People hit emergency stop buttons with a fist. Ours are mounted in thin plastic on a sloping lid, and a blow could break through. We want a support under each button that passes the blow to the steel tray below.

The datum is the centre of the plastic's underside, which slopes at 15 degrees. The tray is level and 76.2 straight below that point. The button's barrel is 22 across, and its round nut below the plastic is 29 across. Below the nut hangs a contact block 29.5 wide across the slope and 38 long down it, reaching 45 below the datum. Its leads leave up the slope.

The lid flexes slightly under a hand, and in normal use the part must not hold it up. Take a blow as 500 N along the button's axis. Two per vehicle, 1,200 a year.

The button's own nut can hold the part, so no other fastening is needed. A U-shaped saddle of 2 mm steel, laser-cut, folded and zinc plated, straddles the contact block and leaves both ends open for the leads.

It is 40 wide outside, so the legs are 36 apart inside. That clears the 29.5 block, and the flat between the bends still takes the 29 mm nut. A 22.5 mm hole fits the barrel. Down the slope the saddle is 36 long.

The legs are about 78 long at the middle, and their ends are cut at 15 degrees to lie parallel to the tray. They stop 1 mm above it, so the lid can flex freely and only a real blow brings them down.

Each leg then takes 250 N. As a strut fixed at one end only, 36 x 2 mm in section, it would buckle at about 2 kN.

CAD program (CadQuery, mm):

```python
"""Stop saddle. Clamped under a stop button's nut; its legs lead a blow past the plastic into the tray. x runs down the slope"""

import math
import cadquery as cq

DECK_Z = 230
TRAY_Z = DECK_Z + 4
TRAY_T = 4
RIDGE_Z = 345
PITCH = 15
ROOF_T = 3
FAR_STOP_DOWN = 108
SADDLE_T, SADDLE_L, SADDLE_W, STANDS_CLEAR = 2, 36, 40, 1  # the legs stand so far clear of the tray until the lid is pressed
ROOF_HOLES = {"ridge": 5.5, "mount": 16, "eye": 18.5, "bezel": 3.5, "stop": 22.5}
TRAY_TOP = TRAY_Z + TRAY_T

pitch = math.radians(PITCH)
roof_under = RIDGE_Z - FAR_STOP_DOWN * math.sin(pitch) - ROOF_T * math.cos(pitch)
above_tray = roof_under - TRAY_TOP - STANDS_CLEAR
leg = round(above_tray / math.cos(pitch), 1)
rise = SADDLE_L / 2 * math.tan(pitch)

# the space between the legs
channel = (
    cq.Workplane("XY", origin=(0, 0, -SADDLE_T))
    .rect(SADDLE_L, SADDLE_W - 2 * SADDLE_T)
    .extrude(-2 * leg)
    .edges(">Z and |X")
    .fillet(SADDLE_T)
)

# side view, with the feet cut parallel to the tray
saddle = (
    cq.Workplane("XZ")
    .polyline([
        (-SADDLE_L / 2, 0),
        (SADDLE_L / 2, 0),
        (SADDLE_L / 2, -leg + rise),
        (-SADDLE_L / 2, -leg - rise),
    ])
    .close()
    .extrude(SADDLE_W / 2, both=True)
    .edges(">Z and |X")
    .fillet(2 * SADDLE_T)
    .cut(channel)
    .faces(">Z")
    .workplane(origin=(0, 0, 0))
    .hole(ROOF_HOLES["stop"])
)

result = saddle
```
